Four keys on an oven's control panel need a soft, splash-tight operating part, 2,000 a year.

Heights are from the circuit board's front face, and x is from the panel's centre line, along the row of keys. Tact switches 4.3 high stand at x -31, -11, 7 and 25. The fascia's inner face is at 6.3. Its holes are 13.6 across, except the one at -31, which is a slot 17.6 x 13.6. The outer surface round the keys lies at 8.35.

A finger must find the keys by feel, and no key may rest on its switch. The board reaches from x -41 to 37. Lamps begin 10.6 above the row. Board and fascia are screwed together with this part between them. Room temperature, damp fingers, alcohol wipes.

One silicone moulding gives all four keys, their return springs and, with a bead of sealant, the seal. It is a shallow tray, 76 x 17 and 6.3 high, open toward the board. Its rim fills the space between board and fascia, so screwing those together holds it without any fastener. The rim alone would not surely seal: rim and space are both 6.3, which leaves no squeeze, and moulding and fascia together may be 0.2 out. Longer walls are no cure: at 0.7 thick they would bow sideways and pull on the roof. Instead, a 1.5 mm bead of neutral silicone sealant is laid round the outside of the tray, against the fascia's inner face, before the board goes on. The lamps begin 2.1 from the tray, so they stay clear of it.

Roof and walls are 0.7 thick. The roof gives when a key is pressed and lifts it again.

The keys are 13 across, and 17 x 13 at x -31, so they have 0.3 all round in the fascia. They end 1 mm above the outer surface, enough to feel, with edges rounded by 0.8.

Under each key a 5 mm peg, 0.95 long, reaches down to 0.35 above the switch. Moulding, fascia and switch may each be 0.1 out, 0.3 together, so with a gap of only 0.12 a key could rest on its switch. With 0.35 at least 0.05 is left, and the click comes at about 0.8 of travel and 4 N. The open underside and straight keys let the part come out of a plain two-part mould.

The model, in CadQuery, without the bead of sealant:

```python
"""Keypad. Silicone mat, held by its rim between fascia and board, and sealed to the fascia by a bead of sealant round its outside. The peg under each key clears its tact switch, which clicks at about 4 N and 0.8 of travel. z = 0 lies 2.5 above the board's front face."""

import cadquery as cq

RIM = 5
SPLIT_X = 141  # seam between control panel and front plate
PANEL_X = (SPLIT_X + RIM) / 2
FASCIA_D = 6
FASCIA_WALL = 2.2
OVERLAY_T = 0.25
OVERLAY_RECESS = 0.4
KEY_D = 13
SET_KEY_X = 42
SET_KEY_L = 17
KEY_XS = [62 + 18 * k for k in range(3)]
KEY_PROUD, KEY_EDGE = 1, 0.8  # over the overlay
MAT_SIZE, MAT_WALL, KEY_PEG_D, KEY_PLAY, TACT_H = (76, 17), 0.7, 5, 0.35, 4.3  # the play exceeds the 0.3 that moulding, fascia and switch may be out
BOARD = (71, 286)
BOARD_Y = 2.5

top = FASCIA_D - FASCIA_WALL
key_h = FASCIA_WALL - OVERLAY_RECESS + OVERLAY_T + KEY_PROUD
peg_h = BOARD_Y + top - MAT_WALL - TACT_H - KEY_PLAY

mat = (
    cq.Workplane("XY", origin=(BOARD[0] - PANEL_X - 1, 0, -BOARD_Y))
    .rect(*MAT_SIZE)
    .extrude(top + BOARD_Y)
    .edges("|Z")
    .fillet(3)
    .faces("<Z")
    .shell(-MAT_WALL)
)

set_key = (
    cq.Workplane("XY", origin=(SET_KEY_X - PANEL_X, 0, top))
    .slot2D(SET_KEY_L, KEY_D)
    .extrude(key_h)
)
round_keys = (
    cq.Workplane("XY", origin=(0, 0, top))
    .pushPoints([(x - PANEL_X, 0) for x in KEY_XS])
    .circle(KEY_D / 2)
    .extrude(key_h)
)
pegs = (
    cq.Workplane("XY", origin=(0, 0, top - MAT_WALL))
    .pushPoints([(x - PANEL_X, 0) for x in (SET_KEY_X, *KEY_XS)])
    .circle(KEY_PEG_D / 2)
    .extrude(-peg_h)
)

keypad = mat.union(set_key).union(round_keys)
keypad = keypad.faces(">Z").edges().fillet(KEY_EDGE)
result = keypad.union(pegs)
```
